Lower half of an uncrewed aircraft's fuselage: it closes the body and stiffens it between frames. Millimetres from centre plane, seam plane and station 0, aft positive.
- Seam half-width 55 at −1140, 172 at −740, 186 at −270, 178 at 298; depth under 165.
- Frames inside: −930, −610, −272, −56, 105, 295; every bay must drain.
- Camera, sweeping Ø198 and swaying 5: −772.
- Leg posts 10 × 48: ±84, at −245 and 268.
- Payload lugs at ±60: 18 × 4 at −56, 18 × 2 at 105.
- Wing tubes, falling 1.9° outboard: Ø30 at −34, 92 down; Ø16 at 93, 104 down.
- Loom Ø28.5: 26, 98 down. Starboard hose Ø5: −90, 91 down.
- Port socket Ø44, four M3 on a 46 square: −452, 75 down.
- Vent barb Ø6: port 100, −160.
- Cooling air leaves near −370.
- Air load 0.5 kPa; petrol drips; 60 yearly; no laminating.

The shell is large, doubly curved and lightly loaded between its frames, so I form it from polycarbonate, 1.5 mm thick. Every section narrows from the seam down, and it lifts off a one-sided tool. Petrol would attack the bare sheet, so it is painted with polyurethane inside and out.

The belly openings are routed straight up, in one setting. The camera's is 212 across, which leaves 7 mm round its sweep for 5 mm of sway. Leg posts and payload lugs get 1.5 mm or more on every side, so the frames carry their loads and the skin doesn't.

The tube holes are drilled along the tubes' own slope, 1 mm over size. Six 6 mm drains on the centre line serve the bays, one each. The bay between −930 and −610 needs its own in spite of the camera's opening: from the opening's rear edge at −666 the belly falls another 4 mm to the frame at −610, and without a drain a puddle that deep stays there. So this one is at −617, close ahead of the frame. Two slots of 10 by 63 mm, one a side, let the cooling air out.

The part in CadQuery (millimetres):

```python
"""Hull."""

import math
import cadquery as cq

TRIM = 0.09  # the trimmed edges of formed skins stay this far from their seams
PRINT_GAP = 0.25  # the bed of sealant under the port socket's flange
CLEAR = {2.5: 2.9, 3: 3.4, 4: 4.5, 5: 5.5, 6: 6.6}  # ISO 273 clearance holes
HEAVY_PLY = 6
CHINE_Z = 365
REAR_Y = 298
NOSE_JOINT_Y = -1140
SHELL = 1.5
SKIRT = 8  # the sections run on past the chine by this much, for the forming tools
FUSELAGE_ROWS = [  # y; half width at the chine; shoulder's half width and height; height on the centre line
    (-1140, 55, 28, 22, 26), (-1080, 96, 54, 47, 53), (-1020, 122, 74, 68, 75), (-900, 153, 98, 97, 104), (-740, 172, 120, 120, 126), (-570, 181, 136, 135, 140),
    (-420, 184, 146, 142, 146), (-270, 186, 153, 144, 147), (-50, 184, 156, 144, 147), (190, 181, 154, 143, 146), (298, 178, 150, 140, 143)]
FLANK_VENT = (143, 153, -404, -341)  # cooling air leaves under the packs: from and to in x, and in y
DRAIN_D, DRAIN_Y = 6, (-937, -617, -290, -135, 26, 200)  # one in the belly for each bay; the camera's opening alone would leave a puddle ahead of the frame at -610
HOOP_Y = -272
SPAR_FRAME_T, REAR_FRAME_T = 4, 2
PAYLOAD_X = 60
PAYLOAD_LUG = 18
CLAMP_X = 84
CLAMP_W = 48
CLAMP_T = 10
LEG_Y = (HOOP_Y + HEAVY_PLY / 2 + CLAMP_W / 2, REAR_Y - HEAVY_PLY - CLAMP_W / 2)

WING_LE_Y, WING_Z, ANHEDRAL, INCIDENCE = -112, 277, 1.9, 4.5
MAIN_SLEEVE = (78, 7.5, 30)  # Y, Z, diameter
REAR_SLEEVE = (205, 6, 16)
SPAR_BLOCK = (20, 40, 65, 50, 6)  # length, depth, height, screw pitch, thread
REAR_BLOCK = (16, 22, 40, 28, 4)
SPAR_BLOCK_X, REAR_BLOCK_X = 24, 32
LOOM_Y = 138
LOOM_Z = 6
LOOM_HOLE = 32
POD_WAY = (22, 4, 10)  # for the hose and the coax of the starboard pod: Y, Z, diameter
VENT_AT = (100, -160)
VENT_D = 6
ARMING_Y = -452
ARMING_Z = 290
ARMING_D = 44
ARMING_PITCH = 46
GIMBAL_Y = -772
GIMBAL_WELL_D = 212


def between(rows, at):
    """The row at a station, on curves that pass through the given rows and never overshoot them."""
    k = min(max(sum(r[0] <= at for r in rows) - 1, 0), len(rows) - 2)
    h = rows[k + 1][0] - rows[k][0]
    t = (at - rows[k][0]) / h

    def rate(i, c):
        return (rows[i + 1][c] - rows[i][c]) / (rows[i + 1][0] - rows[i][0])

    def slope(i, c):
        p, q = rate(max(i - 1, 0), c), rate(min(i, len(rows) - 2), c)
        return 2 * p * q / (p + q) if p * q > 0 else 0

    if not 0 <= t <= 1:
        return [rows[k][c] + rate(k, c) * h * t for c in range(1, len(rows[0]))]
    return [(1 + 2 * t) * (1 - t) ** 2 * rows[k][c] + t * (1 - t) ** 2 * h * slope(k, c) + t * t * (3 - 2 * t) * rows[k + 1][c] + t * t * (t - 1) * h * slope(k + 1, c)
            for c in range(1, len(rows[0]))]


def on_poles(poles, u):
    """A point of the clamped cubic B-spline on these poles, u from 0 to 1."""
    spans = len(poles) - 3
    knots = [0] * 3 + [i / spans for i in range(spans + 1)] + [1] * 3
    k = min(max(int(u * spans), 0), spans - 1)
    p = list(poles[k:k + 4])
    for r in range(1, 4):
        for j in range(3, r - 1, -1):
            a = (u - knots[j + k]) / (knots[j + k + 4 - r] - knots[j + k])
            p[j] = (1 - a) * p[j - 1] + a * p[j]
    return p[3]


def inset(curve, u, station, depth):
    """The point that lies depth under a skin, square to it, in the plane of its section. Points of sections are complex numbers."""
    along = curve(u + 1e-4, station) - curve(u - 1e-4, station)
    inward = 1j * along / abs(along)
    lean = ((curve(u, station + 0.5) - curve(u, station - 0.5)) / inward).real
    return curve(u, station) + inward * depth * math.hypot(1, lean)


def solve(f, low, high):
    """Where f changes its sign between low and high."""
    for _ in range(36):
        middle = (low + high) / 2
        low, high = (middle, high) if (f(middle) > 0) == (f(low) > 0) else (low, middle)
    return low


def spread(a, b, steps):
    return [a + (b - a) * k / steps for k in range(steps + 1)]


def loop(*runs):
    """A closed wire: a spline through each run of points, and straight lines from run to run."""
    edges = []
    for run, after in zip(runs, runs[1:] + runs[:1]):
        edges.append(cq.Edge.makeSpline([cq.Vector(*p) for p in run], parameters=list(range(len(run)))))
        edges.append(cq.Edge.makeLine(cq.Vector(*run[-1]), cq.Vector(*after[0])))
    return cq.Wire.assembleEdges(edges)


def bore(place, d, depth):
    """A hole that runs from a place down its z axis."""
    return cq.Workplane(place).circle(d / 2).extrude(-depth)


# heights are measured from the chine
WING_AT = (
    cq.Location((0, WING_LE_Y, WING_Z - CHINE_Z))
    * cq.Location((0, 0, 0), (0, 1, 0), ANHEDRAL)
    * cq.Location((0, 0, 0), (1, 0, 0), -INCIDENCE)
)


def fuselage_poles(y):
    width, shoulder_x, shoulder_h, height = between(FUSELAGE_ROWS, y)
    chine, shoulder = complex(width, 0), complex(shoulder_x, shoulder_h)
    flank = [chine + (shoulder - chine) * f for f in (-SKIRT / shoulder_h, 0.3, 0.72, 1)]
    return [*flank, complex(0.68 * shoulder_x, (shoulder_h + 3 * height) / 4), complex(0.3 * shoulder_x, height), complex(0, height)]


def fuselage_point(u, y, depth=0.0):
    """x and height from the chine; u runs from the port chine (0) over the centre line (1) to starboard (2)."""
    def curve(u, y):
        p = on_poles(fuselage_poles(y), min(u, 2 - u))
        return p if u <= 1 else -p.conjugate()
    return inset(curve, u, y, depth) if depth else curve(u, y)


def fuselage_run(y, depth):
    return [(p.real, y, -p.imag) for p in (fuselage_point(u, y, depth) for u in spread(0, 2, 32))]


def at_height(y, height):
    return solve(lambda u: fuselage_point(u, y).imag - height, 0, 1)


def on_skin(u, y, depth=0.0):
    """A place on the hull, or depth under it, with z square to the skin and x aft."""
    p, a, b = (cq.Vector(q.real, v, -q.imag) for q, v in ((fuselage_point(s, v), v) for s, v in ((u, y), (u + 0.001, y), (u, y + 0.2))))
    normal = (b - p).cross(a - p).normalized() * -1
    return cq.Plane(origin=p - normal * depth, xDir=b - p, normal=normal)


def in_plan_on(x, y, depth=0.0):
    return on_skin(solve(lambda u: fuselage_point(u, y).real - x, 0, 2), y, depth)


def stations(first, last):
    return [first + (last - first) * f for f in spread(0, 1, max(round((last - first) / 40), 3))]


def fuselage_shell():
    """The hull before its openings are cut."""
    skin = cq.Solid.makeLoft([loop(fuselage_run(y, 0), fuselage_run(y, SHELL)[::-1]) for y in stations(NOSE_JOINT_Y + TRIM, REAR_Y - TRIM)])
    above = cq.Workplane("XY", origin=(0, 0, -TRIM)).rect(1000, 4000).extrude(100)
    return cq.Workplane(obj=skin).cut(above)


def window(xs, ys, width, length):
    """Openings in plan, on both sides of the centre line."""
    return (
        cq.Workplane("XY")
        .pushPoints([(s * x, y) for s in (-1, 1) for x in xs for y in ys])
        .rect(width, length)
        .extrude(-400)
        .edges("|Z")
        .fillet(3.2)
    )


def root_hole(y, z, d):
    """A hole through the port flank, along the wing."""
    return bore(cq.Plane(WING_AT * cq.Location((190, y, z), (0, 1, 0), 90)), d, 55)


def wing_y(x, sleeve):
    return (WING_AT * cq.Location((x, *sleeve[:2]))).toTuple()[0][1]


SPAR_FRAME_Y = wing_y(SPAR_BLOCK_X, MAIN_SLEEVE) - (SPAR_BLOCK[1] + SPAR_FRAME_T) / 2
REAR_FRAME_Y = wing_y(REAR_BLOCK_X, REAR_SLEEVE) + (REAR_BLOCK[1] + REAR_FRAME_T) / 2

hull = fuselage_shell()

# gimbal well, vents, leg posts and payload eyes
x0, x1, y0, y1 = FLANK_VENT
hull = (
    hull
    .cut(cq.Workplane("XY").center(0, GIMBAL_Y).circle(GIMBAL_WELL_D / 2).extrude(-400))
    .cut(window([(x0 + x1) / 2], [(y0 + y1) / 2], x1 - x0, y1 - y0))
    .cut(window([CLAMP_X], LEG_Y, CLAMP_T + 3, CLAMP_W + 3))
    .cut(window([PAYLOAD_X], [SPAR_FRAME_Y, REAR_FRAME_Y], PAYLOAD_LUG + 3, 7))
)

# sleeves and looms
for y, z, d in (
    (*MAIN_SLEEVE[:2], MAIN_SLEEVE[2] + 1),
    (*REAR_SLEEVE[:2], REAR_SLEEVE[2] + 1),
    (LOOM_Y, LOOM_Z, LOOM_HOLE),
):
    port = root_hole(y, z, d)
    hull = hull.cut(port).cut(port.mirror("YZ"))
hull = hull.cut(root_hole(*POD_WAY).mirror("YZ"))

# the arming socket, on a bed of sealant
ARMING_AT = on_skin(at_height(ARMING_Y, CHINE_Z - ARMING_Z), ARMING_Y, -PRINT_GAP - 1)
hull = hull.cut(bore(ARMING_AT, ARMING_D + 1, 8))
hull = hull.cut(cq.Workplane(ARMING_AT).rarray(ARMING_PITCH, ARMING_PITCH, 2, 2).circle(CLEAR[3] / 2).extrude(-6))

# the tank's vent and the drains
hull = hull.cut(bore(in_plan_on(*VENT_AT, -1), VENT_D + 0.3, 6))
for y in DRAIN_Y:
    hull = hull.cut(bore(in_plan_on(0, y, -1), DRAIN_D, 6))

result = hull
```
